- Turns the head of a small robot, and keeps the head from being pulled out of its body.
- Datum: end face of the hollow neck, which points down. Neck 24 mm outside, 12 inside, with three pilot holes for 2 mm screws at radius 8.3, 120° apart.
- The neck turns in a fixed collar, 24.2 mm bore and 28.2 outside, whose end is 0.3 mm above the datum.
- Driven at 2:1 by a PA6 pinion: 16 teeth, module 1, 20°, no shift, centre distance 24.1 mm, from 0.5 above the datum to 4.5 below.
- Ten cable cores, a row 7.5 mm wide, pass down the middle.
- Tooth force 3.6 N; 9 N of pull when the robot is lifted by its head. 175° of turn each way.
- 30,000 a year.

One piece can be both gear and retaining ring, because 32 teeth of module 1 have a root circle of 29.5 mm. That is wider than the 24.2 mm collar bore, so the gear cannot follow the neck through. It leaves the collar 0.3 mm of play.

Acetal slides well on the collar and runs quietly with the nylon pinion. The teeth are 4 mm wide, inside the pinion's 5.

A spigot 11.9 mm across and 1.4 high enters the neck's bore and centres the gear, so the three screws only clamp. Their heads lie in a recess 24 mm across and 2 deep in the underside. That leaves a 2 mm web to carry the 9 N pull, 3 N a screw, and a full-height rim behind the teeth.

The 10 mm hole lets the cable row through with room to twist. The gate is on the underside of the rim, clear of teeth and collar.

CAD program (CadQuery, mm):

```python
"""Neck gear. It also keeps the neck in its collar.

z points up from the gear's underside; the datum, the neck's end face, is at z = 4.
"""

import math
import cadquery as cq

NECK_BORE = 10
PAN_MODULE = 1
NECK_TEETH = 32
NECK_GEAR_W = 4
NECK_SCREW_R = 8.3
SMALL_CLEAR = 2.3


def polar(r, degrees):
    return r * math.cos(math.radians(degrees)), r * math.sin(math.radians(degrees))


def ring_of(r, first):
    return [polar(r, first + 120 * k) for k in range(3)]


NECK_SCREWS = ring_of(NECK_SCREW_R, 30)


def teeth(module, count, shift=0.0):
    """An involute gear of 20 degrees, with a tooth on +x and 0.14 module of backlash to a pair."""
    pitch, angle = module * count / 2, math.radians(20)
    base, tip, root = pitch * math.cos(angle), pitch + module * (1 + shift), pitch - module * (1.25 - shift)
    involute = lambda a: math.tan(a) - a
    half = lambda r: math.degrees((math.pi / 2 + 2 * shift * math.tan(angle) - 0.07) / count + involute(angle) - involute(math.acos(min(base / r, 1))))
    start = max(base, root)
    middle = start + 0.4 * (tip - start)
    outline = cq.Workplane("XY").moveTo(*polar(start, -half(start)))
    for k in range(count):
        at = 360 * k / count
        outline = (
            outline.threePointArc(polar(middle, at - half(middle)), polar(tip, at - half(tip)))
            .lineTo(*polar(tip, at + half(tip)))
            .threePointArc(polar(middle, at + half(middle)), polar(start, at + half(start)))
        )
        gap = [polar(start, at + half(start)), polar(root, at + half(start) + 0.3), polar(root, at + 360 / count - half(start) - 0.3), polar(start, at + 360 / count - half(start))]
        gap = gap if start - root > 0.05 else gap[::3]
        for point in gap[1:]:
            outline = outline.lineTo(*point)
    return outline.close()


collar = cq.Workplane("XY", origin=(0, 0, NECK_GEAR_W)).circle((NECK_BORE + 1.9) / 2).extrude(1.4)
recess = cq.Workplane("XY").circle((2 * NECK_SCREW_R + 7.4) / 2).extrude(NECK_GEAR_W - 2)
bore = cq.Workplane("XY").circle(NECK_BORE / 2).extrude(NECK_GEAR_W + 2)
screws = cq.Workplane("XY").pushPoints(NECK_SCREWS).circle(SMALL_CLEAR / 2).extrude(NECK_GEAR_W)

gear = (
    teeth(PAN_MODULE, NECK_TEETH)
    .extrude(NECK_GEAR_W)
    .union(collar)
    .cut(recess)
    .cut(bore)
    .cut(screws)
)

result = gear
```
